- **Datum:** top face and front edge of a truck's 5 mm steel base plate (z = 0, x = 0), centreline y = 0.
- **What it does:** backs the rubber safety edge round one end of the truck.
- **Base plate:** front edge straight to y = ±240, then 81 mm corner radii to sides at y = ±321. A sensor opening 230 mm wide leaves a strip of plate only 15 mm deep behind the middle of the front edge.
- **Deck above the plate:** underside at z = 6, its edge 1 mm inside the plate's. It ends 86 mm behind the plate's front edge, just ahead of the caps' screws.
- **Safety edge:** sits in an aluminium rail 26 mm high, centred on z = -1, which follows the whole curve and takes M4 screws. A cap 20 mm long closes each rail end behind the corner, with two M4 screws 14 mm apart in height. Two 4.8 mm rubber sleeves pass inward at y = ±200, between plate and deck; one of them carries the lead.
- **Room:** nothing below z = -15.
- **Load:** 390 kg arriving at 0.5 m/s, about 4 kN once the rubber is squeezed, over 100 mm or more of width.
- **Quantity:** 400 a year.

A hit should go straight into the base plate, so the band lies against the plate's edge and is welded to it. It is a 3 mm S235 strip, 26 mm high like the rail, laser-cut flat and rolled to an 81 mm inside radius at both corners.

The strip stands 12 mm above the plate. That part takes 12/26 of 4 kN at a 6 mm lever, or 11 Nm. Over 100 mm of width it sees about 74 MPa.

The middle of the front is the weaker place, since the plate there is a 15 mm strip across a 230 mm opening. Welded together, strip and band have a plastic modulus of 680 mm³ and give way at 160 Nm. A hit of 4 kN on 100 mm at mid-span puts about 90 Nm on the middle and on each end, so they hold with a factor of 1.8.

The screws need space behind them, so the weld runs along the plate's underside only, and stops where the corners end, short of the caps' lower threads. Eight M4 threads for the rail sit at z = +3, in the 6 mm gap between plate and deck: four along the front, 108 mm apart, and two round each corner. The two lead holes share that height.

Past each corner the band runs straight for 20 mm to carry the cap. The cap's threads at z = -8 and +6 straddle the plate's edge. All threads are tapped after welding.

The part in CadQuery (millimetres):

```python
"""Bumper band. Here z = 0 is the band's mid-height, 1 mm below the base plate's top, and the plate's front edge is at x = 523.

BASE_Z, BUMPER_Z and EDGE_HOLE_Z count from the ground; FLOOR is the plate's top.
"""

import math
import cadquery as cq

END_X = 525
SKIN = 2
BUMPER_Z = 39
BAND_T = 3
BAND_R = 81
BAND_X = 442
BAND_Y = 240
EDGE_RAIL_H = 26
EDGE_SCREW_PITCH, EDGE_SCREW_ANGLES = 108, (15, 80)  # along the rail's straight, and round each of its corners
EDGE_CAP_L = 20
EDGE_CAP_PITCH = 14
BASE_Z, BASE_T = 35, 5
FLOOR = BASE_Z + BASE_T
FRAME_X, BASE_Y = END_X - SKIN, BAND_Y + BAND_R
DECK_SPACER = 6
SIGNS = (1, -1)

EDGE_HOLE_D, EDGE_HOLE_Y, EDGE_HOLE_Z = 5, 200, FLOOR + DECK_SPACER / 2  # the safety edge's lead and its rail's screws come in between base plate and end deck
BAND_FRONT, BAND_SIDE = FRAME_X + BAND_T, BASE_Y + BAND_T
EDGE_HOLES = [(s * EDGE_HOLE_Y, EDGE_HOLE_Z - BUMPER_Z) for s in SIGNS]


def on_band(y, angle=0):
    """On the band's outer face at the height of the rail's screws: at y, and so far round the corner that begins there."""
    way = cq.Vector(math.cos(math.radians(angle)), math.sin(math.radians(angle)), 0)
    origin = cq.Vector(BAND_X, y, EDGE_HOLE_Z - BUMPER_Z) + way * (BAND_R + BAND_T)
    return cq.Plane(origin, xDir=(0, 0, 1), normal=way)


EDGE_SCREWS = [*[on_band((k - 1.5) * EDGE_SCREW_PITCH) for k in range(4)], *[on_band(s * BAND_Y, s * angle) for s in SIGNS for angle in EDGE_SCREW_ANGLES]]
EDGE_CAP_SCREWS = [cq.Plane((BAND_X - EDGE_CAP_L / 2, s * BAND_SIDE, k * EDGE_CAP_PITCH / 2), xDir=(0, 0, 1), normal=(0, s, 0)) for s in SIGNS for k in SIGNS]


def band_blank():
    x, y, end = BAND_FRONT, BAND_SIDE, BAND_X - EDGE_CAP_L
    band = (
        cq.Workplane("XY")
        .moveTo(end, -y)
        .lineTo(BAND_X, -y)
        .tangentArcPoint((x, -BAND_Y), relative=False)
        .lineTo(x, BAND_Y)
        .tangentArcPoint((BAND_X, y), relative=False)
        .lineTo(end, y)
        .lineTo(end, y - BAND_T)
        .lineTo(BAND_X, y - BAND_T)
        .tangentArcPoint((x - BAND_T, BAND_Y), relative=False)
        .lineTo(x - BAND_T, -BAND_Y)
        .tangentArcPoint((BAND_X, BAND_T - y), relative=False)
        .lineTo(end, BAND_T - y)
        .close()
        .extrude(EDGE_RAIL_H / 2, both=True)
    )
    holes = cq.Workplane("YZ", origin=(x, 0, 0)).pushPoints(EDGE_HOLES).circle(EDGE_HOLE_D / 2).extrude(-BAND_T)
    return band.cut(holes)


band = band_blank()
for plane in EDGE_SCREWS + EDGE_CAP_SCREWS:
    band = band.cut(cq.Workplane(plane).circle(2).extrude(-(BAND_T + 1)))

result = band
```
